In a liquid trap on a vacuum line, gas and drained electrolyte enter through the head and must be led well down into the pot, so that droplets stay there. This part leads them. The datum is the roof of the head's cavity.

- The gas comes down an 8 mm hole in the roof. A cross bore cuts into this hole 10 mm above the roof and must stay open.
- The outlet is a second hole in the same roof, 18 mm away.
- The pot's bore is 30 mm, and its axis lies 9 mm from the tube's. The pot is unscrewed and lowered past the tube every day.
- The pot's floor is 89 below the roof, and at least 30 ml must fit under the tube's end.
- The hoses have a bore of 6 mm, which the tube shouldn't narrow.
- The liquid is acid and full of solvent. Nothing may work loose when the pot knocks against the tube.
- 100 pieces a year.

Stainless tube of 10 × 6 needs work at one end only, and it stands up to the electrolyte. Its bore equals that of the hoses, so it doesn't throttle the pump.

- The tube hangs 40 mm below the roof. Gas has to turn round there and climb 40 mm to the outlet, while droplets carry on down. Below the end remain 49 mm × 707 mm² = 35 ml.
- At 10 mm across it reaches 14 mm from the pot's axis. The pot's bore has a radius of 15, so the pot passes with 1 mm to spare.
- The upper 8 mm are turned to 8.04, a press fit in the 8 mm hole, and knurled for grip. They end 2 mm short of the cross bore and leave it open.
- The step from 10 to 8 stops against the roof and sets the depth without a gauge.
- The last millimetre of the seat tapers by 0.3 on the radius, to start it straight.

The part in build123d (millimetres):

```python
"""Dip tube. Leads the gas down into the pot, where the droplets stay behind; its press seat is knurled."""

from build123d import *

DIP_D = 10
DIP_BORE = 6
DIP_L = 40
DIP_SEAT_D = 8
DIP_SEAT_L = 8


def outline(plane, corners):
    """A sketch through corners (u, v), or (u, v, radius) where they are rounded."""
    with BuildSketch() as sketch:
        Polygon(*[c[:2] for c in corners], align=None)
        for c in corners:
            if len(c) > 2:
                fillet(sketch.vertices().sort_by_distance((c[0], c[1], 0))[0], c[2])
    return plane * sketch.sketch


def turned(corners, mode=Mode.ADD):
    """A body of revolution about z, through corners (radius, z)."""
    revolve(outline(Plane.XZ, corners), Axis.Z, mode=mode)


r, bore, seat = DIP_D / 2, DIP_BORE / 2, (DIP_SEAT_D + 0.04) / 2
with BuildPart() as part:
    turned([(bore, -DIP_L), (r, -DIP_L), (r, 0), (seat, 0), (seat, DIP_SEAT_L - 1), (seat - 0.3, DIP_SEAT_L), (bore, DIP_SEAT_L)])

result = part.part
```
